- Closes the open end of a parking brake on a wheelchair's drive against splashes and grit. It comes off by hand, to reach the brake's screws.
- The brake is a steel drum 66 mm across, with a 0.6 mm chamfer at its end. Its end face is the datum.
- Three screw heads, 7 mm across, stand 4 mm out of that face, evenly spaced on a 56 mm circle.
- A release lever's 6 mm spindle leaves the drum's side, midway between two of the heads; its near edge is 6 mm behind the end face. It must turn freely.
- No load but the spray of a hose and a passing boot. Frost to summer heat.
- Needed: 6,000 a year.

A cap that comes off by hand and still keeps out spray should grip by its own stretch. TPU does that, and it stands grit and frost. It is injection-moulded with a pin gate.

The lip's bore is 65.2 mm, so it stretches by 0.4 mm a side on the 66 mm drum. It reaches 5 mm down the side and stops 1 mm short of the lever's spindle. The mouth flares, which starts it over the edge.

A small step inside meets the chamfered edge of the drum's end and sets the depth. From there the roof's inner face is 4.8 mm away, 0.8 mm clear of the screw heads; the side wall passes them by 0.3 mm. Once stretched, the step bears on the chamfer and not on the flat face, so a hard kick can drive the cap further on. If it goes on squarely, the screw heads stop the roof after 0.8 mm, with the lip still 0.2 mm short of the spindle. A kick on the spindle's side tilts it instead: the two heads there reach 50 mm from the drum's far edge and the lip 66 mm, so the lip goes down 0.8 × 66 / 50 = 1.05 mm and rubs on the spindle. As drawn, the lever is therefore not sure to turn freely. Three lugs must be added inside the wall, evenly spaced, 20 mm wide and 2 mm deep, from the roof to the level of the step. The cap is then put on with the lugs between the screw heads, where they stand on the flat face and hold the depth. The wall is 2.2 mm, and a 3 mm outer radius leaves no edge to catch. There is no undercut, so the cap strips straight off its core.

CAD program (build123d, mm):

```python
"""Brake cap, turned about z. The drum's end face lies at z = 148 (BRAKE_W); the drum runs up from there, and the cap's roof lies below."""

import math
from collections import namedtuple
from build123d import *

Disc = namedtuple("Disc", "x y r")


def polar(r, angle):
    return Vector(r * math.cos(math.radians(angle)), r * math.sin(math.radians(angle)))


def heading(v):
    return math.degrees(math.atan2(v.Y, v.X))


def lift(spot, z):
    return Vector(*tuple(spot)[:2], z)


SOFT_TIGHT = 0.4  # a side, on a rubber cap or plug
SKIN = 2.2  # moulded covers
BRAKE_D = 66
BRAKE_W = 148


def tangents(discs):
    lines = []
    for (a, p), (b, q) in zip(discs, discs[1:] + discs[:1]):
        way = heading(b - a) + math.degrees(math.asin((p - q) / (b - a).length))
        lines.append((a + polar(p, way - 90), b + polar(q, way - 90), way))
    return lines


def outline(points, z=0, grow=0):
    """Lines and tangent arcs through the corners and round the Discs, moved outward by grow."""
    lines, discs = tangents([(lift(p, z), p.r if isinstance(p, Disc) else 0) for p in points]), []
    for p, (a, b, come), (c, d, go) in zip(points, lines[-1:] + lines[:-1], lines):
        centre, r = lift(p, z), p[2] if len(p) > 2 else 0
        half = math.radians((go - come + 180) % 360 - 180) / 2
        inward = polar(1 / max(math.cos(half), 1e-6), come + 90 + math.degrees(half))
        if not isinstance(p, Disc):
            r = math.copysign(min(r, 0.49 * min((b - a).length, (d - c).length) / abs(math.tan(half))), half) if r else 0
            centre += inward * r
        new = math.copysign(max((r + grow) * math.copysign(1, r), 0.5), r) if r else 0
        discs.append((centre + inward * (new - r - grow), new))
    lines, edges = tangents(discs), []
    for (_, r), (_, a, way), (b, end, _) in zip(discs, lines[-1:] + lines[:-1], lines):
        edges += [Edge.make_tangent_arc(a, polar(1, way), b), Edge.make_line(b, end)] if r else [Edge.make_line(b, end)]
    return Wire(edges)


def sketch(points, z=0, grow=0):
    return Face(outline(points, z, grow))


def cut(*solids):
    add(solids, mode=Mode.SUBTRACT)


def turned_piece(profile, *cuts):
    with BuildPart() as piece:
        revolve(Plane.XZ * sketch(profile), Axis.Z)
        if cuts:
            cut(*cuts)
    return piece.part


r = BRAKE_D / 2 - SOFT_TIGHT

result = turned_piece([(0, BRAKE_W - 7), (r + 1.9, BRAKE_W - 7, 3), (r + SKIN, BRAKE_W + 5), (r + 0.6, BRAKE_W + 5), (r, BRAKE_W + 4), (r - 0.08, BRAKE_W), (r - 0.6, BRAKE_W), (r - 0.8, BRAKE_W - 4.8, 0.8), (0, BRAKE_W - 4.8)])
```
